In the wrist of a hand-guided arm, this Ø26 link end carries the bearing and angle sensor of the yaw hinge. Origin on the hinge axis at the bar's centre, x toward the hand, z toward the sensor; mm.

- Behind: seam at x −20.2; a Ø20 g6 spigot enters 4.5, with dimples 2.5 past the seam on the four diagonals for M2.5 × 3 set screws.
- Hand's half: round end Ø26, lap face at z −4.3, swinging at least ±90°; a 1 mm washer rubs at z −4.
- Bush 8 × 10 × 5.5, flange Ø15 × 1 with its top at z 1.5.
- Sensor board on 4 mm spacers standing at z 4; M1.6 × 8 screws at (±9.4, 2.9).
- Lid seated at z 4: Ø26 with a lobe to x −14.9, M2 screw at x −12.4, Ø2 dowel at (5, 8.4).
- A Ø1 lead with a 4 × 1.3 plug arrives from the spigot; another leaves the board and must follow the swing inside.
- Loads: 1.4 N m across the hinge, 1.8 N m at the seam; 2 N m about x through both when the grip is wrung with the hand straight.
- Yearly need: 100.

Turned from 6061-T6 bar with its socket, then milled from both sides of the hinge and anodised. What remains at the hinge is a round-ended tongue 8 mm thick, from z −4 to the lid's seat at z 4.

The bush presses into a Ø10 bore, its flange in a Ø15.4 well. Around it a ring groove, 2.3 mm wide at radius 10.35, opens toward the other half. There the outgoing lead lies in a loop that rolls as the hand swings. The groove is 6.7 mm deep where the loop lies, which leaves 1.3 mm under the seat, and breaks through over a short arc to reach the board. The wall inside the groove is 1.5 mm; the outer one thins to 0.9 mm at the flanks, where the bar curves in.

The incoming plug passes a Ø4.6 hole from the socket's floor. With the hand straight, the 2 N m twist at the seam puts 2,000 / 10 / 4 = 50 N on each set screw.

The price of the short link is a 0.5 mm web between the lid's lobe and the socket.

CAD program (build123d, mm):

```python
"""Wrist yaw half."""

import math
from types import SimpleNamespace as Sizes
from build123d import *

WRIST = 36
LINK_R = 13
SEAM = 0.15
LEAD_IN = 0.3
SOCKET_R = 10
SOCKET_L = 4.7
SET_D = 2.5
SET_BACK = 2.5
SET_ANGLES = (45, 135, 225, 315)
WRIST_SEAM = 15.8
FAR = 45  # beyond any knuckle
LAP = 4
LOOP_W, LOOP_FLOOR, LEAD_FLOOR, LEAD_END = 2.3, 2.7, -2.2, 120  # ring groove for the harness loop
WAY_D = 4.6
WAY_IN = (-4.2, 5.6)
COVER_GAP = 0.1
LOBE_R = 2.5
COVER_SCREW_D = 2
COVER_SCREW_SUNK = 0.05
DOWEL_D = 2
BUSH = Sizes(bore=8, outside=10, flange=15, wall=1, bend=0.9, lead=0.6, well=15.4)  # PTFE-lined and sold oversize for an H7 seat
SMALL = Sizes(r=LINK_R, clear=13.5, seat=4, cover_screw=-12.4, cover_screw_l=12,
              bush_l=5.5, pin_foot=-11, washer=(11, 16),
              loop_r=10.35, loop_end=-160, drop=(-28, -10), bight=-97.5, ramp=-35, spacer=4, dowel=(5, 8.4), dowel_l=6, dowel_deep=3.5,
              room=(12.1, 5.3, 10.8), relief=(7, 6.3))  # room in the cover: radius, half width, height
BOND = 0.02
BOARD_SCREWS, BOARD_SCREW_D, BOARD_THREAD = ((9.4, 2.9), (-9.4, 2.9)), 1.6, 3.8


def polar(r, angle):
    return r * math.cos(math.radians(angle)), r * math.sin(math.radians(angle))


def bore(mouth, floor, r):
    """A flat-bottomed bore with its lead-in, from the mouth inward."""
    return [(mouth, r + LEAD_IN), (mouth + math.copysign(LEAD_IN, floor - mouth), r), (floor, r), (floor, 0)]


def socket_blank(seam):
    return Sizes(outside=[(seam, LINK_R - SEAM), (seam + SEAM, LINK_R), (LINK_R, LINK_R)], back=bore(seam, seam + SOCKET_L, SOCKET_R), front=[])


def flange_top(h):
    return h.bush_l - LAP


YAW_HALF = socket_blank(WRIST_SEAM - WRIST)


def half_section(blank, plane):
    """Outside from back to front, then the front hollow from its mouth inward, then the back hollow outward."""
    front = blank.front or [(blank.outside[-1][0], 0)]
    back = blank.back[::-1] or [(blank.outside[0][0], 0)]
    points = blank.outside + front + back
    with BuildSketch(plane) as sketch:
        with BuildLine():
            for a, b in zip(points, points[1:] + points[:1]):
                if len(b) > 2:
                    RadiusArc(a[:2], b[:2], b[2])
                else:
                    Line(a[:2], b[:2])
        make_face()
    return sketch.sketch


def turn(blank, axis=Axis.Z):
    revolve(half_section(blank, Plane.XY if axis == Axis.X else Plane.ZX), axis)


def pocket(sketch, low, high):
    extrude(sketch.moved(Pos(0, 0, low)), high - low, dir=(0, 0, 1), mode=Mode.SUBTRACT)


def drill(at, along, d, deep, point=False, mouth=0.0, over=0.0):
    """A hole, flat or with a 118 degree point; mouth: its countersink's diameter; over: how far it starts above `at`."""
    sink = [(-over, mouth / 2 + over), ((mouth - d) / 2, d / 2)] if mouth else [(-over, d / 2)]
    tip = [(deep + d / 2 / math.tan(math.radians(59)), 0)] if point else []
    plane = Plane(at, z_dir=along)
    section = half_section(Sizes(outside=sink + [(deep, d / 2)], back=[], front=tip), Plane(at, x_dir=plane.z_dir, z_dir=plane.y_dir))
    revolve(section, Axis(at, along), mode=Mode.SUBTRACT)


def radial(axis, place, r, angle):
    """A point at radius r on a turned piece, and the way from there toward the axis."""
    u, v = polar(1, angle)
    return ((place, r * u, r * v), (0, -u, -v)) if axis == Axis.X else ((r * u, r * v, place), (-u, -v, 0))


def set_screw_holes(axis, place, r=LINK_R, inside=SOCKET_R, angles=SET_ANGLES):
    for angle in angles:
        drill(*radial(axis, place, r, angle), SET_D, r - inside + 0.3, over=1)


def arc_slot(r, span, width):
    with BuildSketch() as sketch:
        with BuildLine():
            for side in (-1, 1):
                CenterArc((0, 0), r + side * width / 2, span[0], span[1] - span[0])
            CenterArc(polar(r, span[0]), width / 2, span[0] + 180, 180)
            CenterArc(polar(r, span[1]), width / 2, span[1], 180)
        make_face()
    return sketch.sketch


def nose_waste(r, way, heel=0.0):
    """What is cut off a tongue's end, which points along x (way 1) or against it (way -1). A heel leaves one corner nearly square."""
    with BuildSketch() as sketch:
        with Locations((way * (r + 2) / 2, 0)):
            Rectangle(r + 2, 2 * r + 4)
        Circle(r, mode=Mode.SUBTRACT)
        if heel:
            with BuildSketch(mode=Mode.SUBTRACT) as corner:
                Polygon((0, 0), (way * r, 0), (way * r, r), (0, r), align=None)
                fillet(corner.vertices().sort_by_distance((way * r, r, 0))[0], heel)
    return sketch.sketch


def lap_shoulder(clear, way, slant=0.0, side=1):
    """The shoulder at a tongue's root, flat and slanted on one side, drawn with the waste on its left."""
    crease = clear * math.tan(math.radians(slant / 2))
    slanted = [(clear, -crease), (clear + (FAR / 2 + crease) * math.tan(math.radians(slant)), FAR / 2)] if slant else [(clear, FAR / 2)]
    return [(-way * x, side * y) for x, y in [(clear, -FAR / 2), *slanted]][:: -way * side]


def lap_waste(clear, way, slant=0.0, side=1):
    """What is cut away beside a tongue."""
    shoulder = lap_shoulder(clear, way, slant, side)
    with BuildSketch() as sketch:
        Polygon(*shoulder, (way * FAR / 2, shoulder[-1][1]), (way * FAR / 2, shoulder[0][1]), align=None)
    return sketch.sketch


def cover_outline(h, gap=0.0):
    """A disc about the hinge, drawn out to a lobe round the cover screw."""
    flank = 180 - math.degrees(math.acos((h.r - LOBE_R) / -h.cover_screw))
    (x0, y0), (x1, y1) = polar(h.r + gap, flank), polar(LOBE_R + gap, flank)
    with BuildSketch() as sketch:
        with BuildLine():
            ThreePointArc((x0, -y0), (h.r + gap, 0), (x0, y0))
            Line((x0, y0), (h.cover_screw + x1, y1))
            ThreePointArc((h.cover_screw + x1, y1), (h.cover_screw - LOBE_R - gap, 0), (h.cover_screw + x1, -y1))
            Line((h.cover_screw + x1, -y1), (x0, -y0))
        make_face()
    return sketch.sketch


def thick_half(h, slant=0.0, side=1):
    """The half of a hinge that holds bush, harness loop, encoder and cover."""
    down, up = (0, 0, -1), (0, 0, 1)
    pocket(nose_waste(h.r, 1), -h.r - 1, h.r + 1)
    pocket(lap_waste(h.clear, 1, slant, side), -h.r - 1, -LAP)
    pocket(cover_outline(h, COVER_GAP), h.seat, h.r + 1)
    flange_seat = flange_top(h) - BUSH.wall
    drill((0, 0, h.seat), down, BUSH.well, h.seat - flange_seat)
    drill((0, 0, flange_seat), down, BUSH.outside, h.r, mouth=BUSH.outside + 2 * BUSH.bend)
    drill((0, 0, -LAP), up, BUSH.outside, 1, mouth=BUSH.outside + 2 * SEAM)
    pocket(arc_slot(h.loop_r, (h.loop_end, LEAD_END), LOOP_W), -LAP, LEAD_FLOOR)
    pocket(arc_slot(h.loop_r, (h.loop_end, h.drop[1]), LOOP_W), -LAP, LOOP_FLOOR)
    pocket(arc_slot(h.loop_r, h.drop, LOOP_W), 0, h.seat)
    drill((*h.dowel, h.seat), down, DOWEL_D + BOND, h.dowel_deep)
    drill((h.cover_screw, 0, h.seat), down, COVER_SCREW_D, cover_thread(h))
    for x, y in BOARD_SCREWS:
        drill((x, y, h.seat), down, BOARD_SCREW_D, BOARD_THREAD)


def cover_thread(h):
    return h.seat - (h.r - COVER_SCREW_SUNK - h.cover_screw_l) + 0.6


def socket_end(blank, angles=SET_ANGLES):
    """Set screws and the harness hole at the back of a small thick half."""
    seam, floor = blank.back[0][0], blank.back[-1][0]
    set_screw_holes(Axis.X, seam + SET_BACK, angles=angles)
    drill((floor, *WAY_IN), (1, 0, 0), WAY_D, -floor - SMALL.loop_r, point=True)


with BuildPart() as half:
    turn(YAW_HALF, Axis.X)
    thick_half(SMALL)
    socket_end(YAW_HALF)

result = half.part
```
